Punched parts and waste fall through this plate, which carries the die and four guide posts on a 400 x 450 mm press bed under 250 kN; 300 are needed a year, craned by their sides. From its centre, seen with the bed face up, x right, y back, a 40.04 mm sleeve, 33 long, enters the die face and a 39.8 mm cap, 14.5 high, the bed face at (-138,-115), (138,-115), (138,110) and (-138,115), a screw pulling each pair together with 17.5 kN past a 28.4 mm post end. The die face takes M12 at x ±78, y -162, -32, 98 and 8 H7 dowels at (58,-112), (-58,48); H7 pins pass, 20 mm at (±78,-122), (-78,58), (78,53) and 16 mm at (±78,-90), (-78,26), (78,21); openings are 22 x 24 at (33,-163), 14 mm at (-37,-165), (-19,-165), (11,-165), and 6 mm at (-31,-150), (14,-143), (±45,-132), (13,-132), (0,-132), (-19,-132), (±26,-87), (12,-66), (43,-55), (30,-24), (30,-6), (-37,-24), (-37,-6), (-37,18), (-37,42), (-37,70), (34,30), (30,88), (30,110), (-4,98), (-30,100), (-53,158).

Each screw pulls a sleeve and a cap towards each other, so I leave a ledge between them. It is 4 mm thick with a 34 mm hole, which clears the post end. The pull only squeezes it: 17.5 kN on about 274 mm² is 64 MPa, low for C45.

The thickness adds up from there: 33 mm for the sleeve, 4 mm for the ledge and 15 mm for the cap, 52 mm in all. The cap ends 0.5 mm below the bed face, so the plate lies flat.

The plate is 360 x 400 mm, ground and then milled. The sleeve seats are bored to 40 H7 from the die face, together with the die's threads and dowel holes. Those threads are blind, 24 mm deep, and the dowel holes are reamed 20 mm deep. The openings for parts and waste run straight through. The rectangular one has 6 mm corner radii, so a long 12 mm end mill can cut it. The left and right sides each have two M12 threads for lifting eyes.

CAD program (build123d, mm):

```python
"""Upper shoe, bed face up: the die face lies at z = 0 and looks down. On the press bed the plate is turned over."""

from math import radians, tan
from build123d import *

SHOE_W, SHOE_D = 360, 400
UPPER_T = 52
EDGE = 2.5  # chamfer on the twelve outer edges of a shoe
MOUTH = 1  # chamfer on every round hole of a shoe
GUIDE_X, GUIDE_Y = 138, 115
GUIDE_OFFSET = 5  # one guide stands off the rectangle, so that the two shoes go together only one way round
GUIDES = [(-GUIDE_X, -GUIDE_Y), (GUIDE_X, -GUIDE_Y), (GUIDE_X, GUIDE_Y - GUIDE_OFFSET), (-GUIDE_X, GUIDE_Y)]
LEDGE_D, LEDGE_H = 34, 4  # of the upper shoe, clamped between taper sleeve and post cap
EYE_M, EYE_Y = 12, 160  # two threads for lifting eyes in each side
THREADS = {8: (1.25, 6.8, 18, 22), 10: (1.5, 8.5, 27, 32), 12: (1.75, 10.2, 24, 30)}
DRILL_POINT = 140
TOOL_Y = -32
BOTH = (-1, 1)
ROW_X = 78
SPRING_PITCH = 130
SPRING_BORES = [(i * ROW_X, TOOL_Y + j * SPRING_PITCH) for i in BOTH for j in (-1, 0, 1)]
PIN_Y, PIN_OFFSET = {20: 90, 16: 58}, 5  # H7, at the same places in both shoes; one of each four is offset to key the stripper
PIN_HOLES = {d: [(i * ROW_X, TOOL_Y + j * y - (PIN_OFFSET if i == j == 1 else 0)) for i in BOTH for j in BOTH]
             for d, y in PIN_Y.items()}
OUTER_X = 58
DOWEL_Y = 80
DOWEL_HOLES = {8: [(i * OUTER_X, TOOL_Y - i * DOWEL_Y) for i in BOTH]}  # H7 for ISO 8734 dowels
DIE_M, DIE_SCREWS = 12, SPRING_BORES  # blind threads for the die plate, which face the stripper springs
DOWEL_BLIND = (7.7, 20, 24)  # the die plate's dowel holes: drill, reamed depth, drill depth
DROP, DROP_AT = (22, 24, 6), (33, -163)  # the opening that the stampings fall through: width, length, corner radius
SLUG_HOLES = {14: [(-37, -165), (-19, -165), (11, -165)],
              6: [(-31, -150), (14, -143), (45, -132), (13, -132), (0, -132), (-19, -132), (-45, -132),
                  (-26, -87), (26, -87), (12, -66), (43, -55), (30, -24), (30, -6), (-37, -24), (-37, -6),
                  (-37, 18), (-37, 42), (-37, 70), (34, 30), (30, 88), (30, 110), (-4, 98), (-30, 100), (-53, 158)]}
SLEEVE_D, SLEEVE_L = 40, 33
CAP_SEAT = UPPER_T - SLEEVE_L - LEDGE_H


def eye_planes(thickness):
    return [Plane((side * SHOE_W / 2, y, thickness / 2), z_dir=(side, 0, 0)) for side in (-1, 1) for y in (-EYE_Y, EYE_Y)]


def on_face(places, z, up=1):
    """Planes at these places on a face that looks up (1) or down (-1)."""
    return [Plane((x, y, z), z_dir=(0, 0, up)) for x, y in places]


def cone_l(r, angle):
    """Length over which a cone of this included angle widens by r a side."""
    return r / tan(radians(angle / 2))


def blind_hole(d, core, depth, drilled, mouth=MOUTH, angle=90):
    """The room of a countersunk blind hole that is tapped or reamed to d, down from z = 0."""
    with BuildPart() as hole:
        with BuildSketch(Plane.XZ):
            Polygon((0, 0), (0, -drilled - cone_l(core / 2, DRILL_POINT)), (core / 2, -drilled), (core / 2, -depth),
                    (d / 2, -depth), (d / 2, -cone_l(mouth, angle)), (d / 2 + mouth, 0), align=None)
        revolve()
    return hole.part


def tapped_hole(size, *mouth):
    return blind_hole(size, *THREADS[size][1:], *mouth)


def shoe(thickness, holes, seats):
    """A chamfered plate with through holes (size, places), flat-bottomed seats (size, depth, planes) and lifting threads."""
    with BuildPart() as plate:
        with BuildSketch() as outline:
            Rectangle(SHOE_W, SHOE_D)
            chamfer(outline.vertices(), EDGE)
        extrude(amount=thickness)
        chamfer(plate.edges().filter_by(Plane.XY), EDGE)
        for d, places in holes:
            with Locations(places):
                Hole(d / 2)
        for d, depth, planes in seats:
            with Locations(planes):
                Hole(d / 2, depth)
        rims = plate.edges().filter_by(GeomType.CIRCLE).group_by(Axis.Z)
        chamfer(rims[0] + rims[-1], MOUTH)
        with Locations(eye_planes(thickness)):
            add(tapped_hole(EYE_M), mode=Mode.SUBTRACT)
    return plate.part


holes = [(LEDGE_D, GUIDES), *PIN_HOLES.items(), *SLUG_HOLES.items()]
seats = [(SLEEVE_D, SLEEVE_L, on_face(GUIDES, 0, -1)), (SLEEVE_D, CAP_SEAT, on_face(GUIDES, UPPER_T))]
with BuildPart() as plate:
    add(shoe(UPPER_T, holes, seats))
    with Locations(on_face(DIE_SCREWS, 0, -1)):
        add(tapped_hole(DIE_M), mode=Mode.SUBTRACT)
    for d, places in DOWEL_HOLES.items():
        with Locations(on_face(places, 0, -1)):
            add(blind_hole(d, *DOWEL_BLIND), mode=Mode.SUBTRACT)
    with BuildSketch():
        with Locations(DROP_AT):
            RectangleRounded(*DROP)
    extrude(amount=UPPER_T, mode=Mode.SUBTRACT)

result = plate.part
```
